A round tool body stands on a piston inside a liner of 174.3 mm bore. Two feet, one on each side, swing into ports in the wall and must pull the body down. The two sides turn in opposite directions.

Zero is the foot's underside, on the axis of its upright rod, which stands 72 mm from the bore's axis. The rod's end is 6.96 mm thick up to 8 mm high and 9.92 mm above that. A 3 mm cross pin, 12 mm long, sits 4 mm up, square to the foot. The port's roof is 18 mm up, give or take a few tenths. Parked, the foot points nearly along the wall, 8.5 degrees outward on one side and 5 degrees inward on the other, and must stay inside the bore. It has up to 40 degrees to swing out. The body leaves 21 mm of height and 7 mm beside the rod's axis.

The fitter turns the rod with 1 N m. Once tight, the foot must not shake loose. Make 200 a year.

The roof's height varies, so the foot ends in a wedge rather than a flat hook. Its top is a ramp of 3 degrees that falls towards the tip. As the foot swings out, the port's edge meets ever higher parts of it, and the body is drawn down. The slope along the foot is 0.05, but the foot turns, and the port's edge crosses it at only some 30 degrees. Per radian of swing the contact moves 33.7 mm up the ramp, which is 1.8 mm of height, while the foot slides 24.4 mm. The slope that counts is therefore 0.07, half the 0.15 I expect between steel and iron, so dry the wedge should hold itself.

Oil may lower the friction to 0.08. A ramp of 4 degrees, at 0.10, would then not hold by itself; the 3 degrees do. A ramp of 2.5 degrees would bring the slope that counts to 0.06, but from 18 mm out, where the swing ends on one side, to the rounded tip, which begins at 30 mm, it falls only 0.5 mm, too little for a roof that varies by 0.3 mm either way. The 3 degrees fall 0.6 mm there, with nothing to spare. With the roof 0.3 mm high, the foot on that side meets it less than 1 degree before its swing ends, and the rod's play can leave it loose. If the body can still be rocked on that side, the tool must not be run.

With the roof 0.3 mm low the port's edge meets the ramp close to the tip, and the slope that counts is 0.087. There the hold needs the rod's head, which is drawn down on the body and rubs on it 5.5 mm from the axis, while the foot rubs at 30 mm. Together they resist like a friction of 0.08 x 35.5 / 30 = 0.095. That leaves little to spare, so the fitter must still wipe both ramps and the roofs of their ports free of oil with solvent before he swings the feet out. The tool's instructions must say so. Its hold in oil is to be tested.

The ramp is level with the roof 24 mm from the rod. It runs along the foot and not across it, so the same piece works for both directions of swing.

The hub is 12 mm across and 8 mm high, to match the rod's thin end, and fits beside the wall of the recess. The tall toe starts 7 mm from the axis and so clears the thicker rod above. The tip is rounded, 8 mm wide, and ends 34 mm out; parked, it stays at least 1 mm inside the bore.

It is milled from flat C45 bar, with the ramp cut on an angle plate, then tumbled and blackened.

CAD program (CadQuery, mm):

```python
"""Latch foot."""

import math
import cadquery as cq

STOCK = 2
PORT_H = 20
LATCH_BOSS_Z = (34, 119)
LATCH_SEAT_Z = (LATCH_BOSS_Z[0] + STOCK, LATCH_BOSS_Z[1] - STOCK)
FOOT_Z = -111
FOOT_HUB_D, FOOT_T = 12, 8
FOOT_L = 30
FOOT_TIP_D = 8
TOE_X, TOE_H, TOE_RAMP, TOE_BITE = 7, 20, 3, 24  # its toe rises behind the hub; the top is a ramp, level with the port's roof at TOE_BITE from the rod
STUB_D = 7
CROSS_PIN_D = 3


def polar(r, angle):
    return r * math.cos(math.radians(angle)), r * math.sin(math.radians(angle))


RAMP_AT = cq.Location((TOE_BITE, 0, PORT_H - (LATCH_SEAT_Z[1] + FOOT_Z - FOOT_T / 2)), (0, TOE_RAMP, 0))

# The outline is drawn tight round the hub and the tip
out = math.degrees(math.acos((FOOT_HUB_D - FOOT_TIP_D) / 2 / FOOT_L))
hub_x, hub_y = polar(FOOT_HUB_D / 2, out)
tip_x, tip_y = polar(FOOT_TIP_D / 2, out)

foot = (
    cq.Workplane("XY")
    .moveTo(hub_x, -hub_y)
    .lineTo(FOOT_L + tip_x, -tip_y)
    .threePointArc((FOOT_L + FOOT_TIP_D / 2, 0), (FOOT_L + tip_x, tip_y))
    .lineTo(hub_x, hub_y)
    .threePointArc((-FOOT_HUB_D / 2, 0), (hub_x, -hub_y))
    .close()
    .extrude(TOE_H)
)
foot = foot.cut(
    cq.Workplane("XY", origin=(0, 0, FOOT_T)).box(2 * TOE_X, FOOT_L, TOE_H, centered=(True, True, False))
)
foot = foot.cut(
    cq.Workplane(cq.Plane(RAMP_AT)).box(2 * FOOT_L, FOOT_L, TOE_H, centered=(True, True, False))
)
foot = foot.cut(cq.Workplane("XY").circle(STUB_D / 2).extrude(TOE_H, both=True))
foot = foot.cut(
    cq.Workplane("XZ", origin=(0, 0, FOOT_T / 2))
    .circle(CROSS_PIN_D / 2)
    .extrude((FOOT_HUB_D + 1) / 2, both=True)
)

result = foot
```
